When power fails, a sprung pin drops between the arms of a spinning star and stops a robot joint. This part holds the pin's solenoid and guides the pin.

Origin: pin axis, on the aluminium mounting plate; x points outward.
- Plate: hole 7 mm wide and 2 mm deep at the origin; M3 threads, 6 mm deep, at x 7.5, y ±7.
- Star: 1.5 mm thick, underside at 2.5 mm, tips reaching x = 2. It sweeps through along y.
- Pin: 3.94 mm. Its tip is 9.6 mm below the solenoid's seat when drawn back, 13.1 mm when dropped.
- Solenoid: 13 mm body, nose M8 × 0.75, 3.5 mm long.
- Blow from the star: about 2 kN along y, for an instant (estimate).
- Room: a circuit board at 15 mm height, with a slot for the solenoid 15 mm wide, from x = −7.5 out to the board's edge; the plate's edge at x = 12.5, a spinning ring at x = −7.2.
- 3,600 a year.

A pin held only above the star would take the 2 kN blow as a cantilever, so I make a fork that holds it on both sides. It is milled from C45 bar in two set-ups and slit from 2.1 to 4.4 mm height, which leaves 0.4 mm above and below the star. The slit ends at x = 3.5, 1.5 mm beyond the tips.

The solenoid screws into the top at 14 mm. Drawn back, the pin's tip is level with the upper jaw; dropped, it stands 1.2 mm deep in the lower one. Both jaws are reamed to 4 mm in one pass, so they line up.

A peg of 6.96 mm under the pin carries the blow into the plate: 2,000/(7 × 1.2) = 240 MPa of bearing pressure over its length without the chamfer, before the screws' friction helps. Two M3 screws outside the slit hold the block down, their heads sunk to 8.5 mm. Blackening keeps rust off.

CAD program (CadQuery, mm):

```python
"""Brake bracket."""

import cadquery as cq

PLAY = 0.02  # on the radius of a small pilot or a bonded seat
BREAK = 0.3  # small chamfer
CLEAR = {2.5: 2.9, 3: 3.4, 4: 4.5, 6: 6.6, 8: 9}  # ISO 273
STAR_T = 1.5
STAR_GAP = 0.4
THRUST_T = 1
LINING_T = 1
SOLENOID_THREAD = 8
SOLENOID_PITCH = 0.75
PIN_D = 4
BRACKET_IN, BRACKET_OUT, BRACKET_W, BRACKET_H, BRACKET_THROAT = 6.5, 11, 21, 14, 3.5
BRACKET_EAR, BRACKET_EAR_D, BRACKET_PEG_D, BRACKET_PEG_H, BRACKET_TAP = 8.5, 10.5, 7, 1.5, 4.5
BRACKET_HOLES = [(7.5, -7), (7.5, 7)]  # from the pin

JAW_LOW = 0.5 + THRUST_T + LINING_T - STAR_GAP
JAW_HIGH = JAW_LOW + STAR_T + 2 * STAR_GAP

peg = (
    cq.Workplane("XY")
    .circle(BRACKET_PEG_D / 2 - PLAY)
    .extrude(-BRACKET_PEG_H)
    .faces("<Z")
    .edges()
    .chamfer(BREAK)
)
jaw = cq.Workplane("XY", origin=(-BRACKET_IN, 0, JAW_LOW)).box(
    BRACKET_IN + BRACKET_THROAT, BRACKET_W, JAW_HIGH - JAW_LOW, centered=(False, True, False)
)

result = (
    cq.Workplane("XY", origin=(-BRACKET_IN, 0, 0))
    .box(BRACKET_IN + BRACKET_OUT, BRACKET_W, BRACKET_H, centered=(False, True, False))
    .union(peg)
    .cut(jaw)
    .faces(">Z")
    .workplane(origin=(0, 0, BRACKET_H))
    .pushPoints([(0, 0)])
    .cboreHole(PIN_D, SOLENOID_THREAD, BRACKET_TAP)
    .pushPoints([(0, 0)])
    .hole(SOLENOID_THREAD - SOLENOID_PITCH, BRACKET_TAP + 2 * SOLENOID_PITCH)
    .pushPoints(BRACKET_HOLES)
    .cboreHole(CLEAR[3], BRACKET_EAR_D, BRACKET_H - BRACKET_EAR)
)
```
